- Function: the middle step of a robot's wheel drive, 4.5:1 from the gear before it and 4:1 to the gear after it.
- Input pinion: 12 teeth, module 0.5, shift +0.3, 16.5 mm away.
- Output gear: 56 teeth, module 0.6, shift -0.3, 21 mm away. All at 20 degrees.
- It turns on a fixed 2 mm steel pin between two housing faces 9.1 mm apart. Measured from the first face, the output gear lies at 0.5 to 5.5 mm and the input pinion at 5.5 to 9.2 mm.
- Free radius round the pin: 15 mm, but only 6.1 mm at 2.5 to 5.5 mm from the first face, where the large wheel of the gear before it turns.
- 360 rpm; 25 mN m steady, 75 mN m at peak, both directions.
- Greased and enclosed. Yearly need: 100,000.

The ratios give 54 teeth at module 0.5 on the input side and 14 at module 0.6 on the output side. I mould both as one acetal piece, so no joint has to carry the torque between them.

The small toothing is the loaded one: 75 mN m / 4.2 mm = 18 N. Over the 5 mm of contact, with a form factor of about 0.32, that is 18 / (5 x 0.6 x 0.32) = 19 MPa at the root, acceptable for short peaks. It is 5.7 mm long and overlaps its mate at both ends.

The large wheel is 3 mm wide and 27.7 mm across, inside the free radius. A ring groove 1.2 mm deep in its end face thins the web to 1.8 mm. The bore is 2.2 mm, to run freely on the pin. Overall length is 8.7 mm, which leaves 0.4 mm of end play.

The part in FreeCAD (millimetres):

```python
"""Second gear. z = 0 is the large wheel's end face, next to the second housing face; +z points to the first face."""

import math
import FreeCAD as App
import Part
from FreeCAD import Vector

SECOND_WHEEL = (0.5, 54, -0.3)
LAST_PINION = (0.6, 14, 0.3)
BACKLASH = 0.1
FACE = 3
PIN_D = 2
PIN_PLAY = 0.2
BOX_T = 1.6
LEVEL_Z = (2.1, 4.1, 10.5)


def polar(r, degrees):
    return Vector(r * math.cos(math.radians(degrees)), r * math.sin(math.radians(degrees)), 0)


def teeth(module, count, shift, half_turned=False):
    """An involute spur gear, 20 degrees, with a tooth (or a gap) on the x axis."""
    pressure = math.radians(20)
    pitch, root, tip = (module * (count / 2 + k + shift) for k in (0, -1.25, 1))
    base = module * count / 2 * math.cos(pressure)

    def flank(r, tooth, side):
        roll = math.acos(min(base / r, 1))
        half = (math.pi / 2 + 2 * shift * math.tan(pressure) - BACKLASH / module / 2) / count + math.tan(pressure) - pressure - math.tan(roll) + roll
        return polar(r, 360 * (tooth + half_turned / 2) / count + side * math.degrees(half))

    edges = []
    for k in range(count):
        edges += [
            Part.Arc(*(flank(r, k, -1) for r in (root, pitch, tip))).toShape(),
            Part.LineSegment(flank(tip, k, -1), flank(tip, k, 1)).toShape(),
            Part.Arc(*(flank(r, k, 1) for r in (tip, pitch, root))).toShape(),
            Part.LineSegment(flank(root, k, 1), flank(root, k + 1, -1)).toShape(),
        ]
    return Part.Face(Part.Wire(edges))


wheel = SECOND_WHEEL
pinion = LAST_PINION
face = LEVEL_Z[2] - FACE - BOX_T - 0.2

gear = teeth(*wheel, True).extrude(Vector(0, 0, FACE))
gear = gear.fuse(teeth(*pinion).extrude(Vector(0, 0, FACE + face))).removeSplitter()

recess = Part.makeCylinder(wheel[0] * wheel[1] / 2 - 2.2, 1.2).cut(Part.makeCylinder(4.6, 1.2))
gear = gear.cut(recess)
gear = gear.cut(Part.makeCylinder((PIN_D + PIN_PLAY) / 2, FACE + face))

result = gear.removeSplitter()
Part.show(result)
```
